Chemical tubes enter a ventilated cabinet from the ceiling, each inside a containment pipe, and this port joins one such pipe to the cabinet's roof. The roof is 10 mm polypropylene with a 56 mm hole; the port is welded to it from above. Measured from the roof's top face, the pipe (48.3 mm outside) comes down to 12 mm and must be held over 25 mm. Under it lies a loose centring disc, 48.3 mm across and 5 mm thick, which needs a ledge; four notches in its edge, 7 mm deep, let liquid past. A tube nut of 44 mm diameter must pass right through, and liquid from a leaking pipe must run down into the cabinet. Acid, base or hydrogen peroxide may be present at up to 40 °C, without pressure. 160 are needed a year.

It has to weld to a polypropylene roof, so it is polypropylene, turned from hollow bar, as the middle is open anyway. Hydrogen peroxide of the usual 30% attacks this plastic only slowly at 40 °C, and wets the port only when a pipe leaks.

The bore follows from the nut: 45.5 mm lets 44 mm through. Above it the socket opens to 48.5 mm, 0.2 mm over the pipe. It is 30 mm deep: 5 mm for the disc and 25 mm for the pipe. The step between the two bores is 1.5 mm wide all round and carries the disc 7 mm above the roof.

Below, a 55.8 mm spigot fills the roof's thickness and centres the port while it is welded. A foot of 76 mm diameter and 5 mm height covers the hole by 10 mm all round and gives the weld its edge. The barrel is 65 mm across; a 58 mm neck under the 61 mm rim still leaves 4.75 mm of wall round the socket.

CAD program (build123d, mm):

```python
"""Line port."""

from build123d import *

WALL = 10
FOOT_H = 5  # welding foot
PORT_FOOT, PORT_D, PORT_NECK, PORT_NECK_L, PORT_BEAD, PORT_SHOULDER_H, PORT_H = 76, 65, 58, 3, 61, 27, 37
PORT_SPIGOT, PORT_BORE = 56, 45.5  # a flare nut passes
PORT_SOCKET, PORT_SOCKET_L = 48.5, 25  # takes 1 1/2 inch containment pipe, 48.3 outside
SPIDER_T = 5
SPIDER_Z = PORT_H - PORT_SOCKET_L - SPIDER_T


def half_section(*points):
    """A closed outline of radii and heights, to be revolved about z."""
    with BuildSketch(Plane.XZ) as section:
        Polygon(*points, align=None)
    return section.sketch


spigot = PORT_SPIGOT / 2 - 0.1
with BuildPart() as port:
    revolve(half_section((PORT_BORE / 2, -WALL), (spigot, -WALL), (spigot, 0), (PORT_FOOT / 2, 0), (PORT_FOOT / 2, FOOT_H - 2),
                         (PORT_FOOT / 2 - 2, FOOT_H), (PORT_D / 2, FOOT_H), (PORT_D / 2, PORT_SHOULDER_H - 1.5),
                         (PORT_D / 2 - 1.5, PORT_SHOULDER_H), (PORT_NECK / 2, PORT_SHOULDER_H), (PORT_NECK / 2, PORT_SHOULDER_H + PORT_NECK_L),
                         (PORT_BEAD / 2, PORT_SHOULDER_H + PORT_NECK_L), (PORT_BEAD / 2, PORT_H), (PORT_SOCKET / 2, PORT_H),
                         (PORT_SOCKET / 2, SPIDER_Z), (PORT_BORE / 2, SPIDER_Z)), Axis.Z)
    chamfer(port.edges().group_by(Axis.Z)[-1], 1)

result = port.part
```
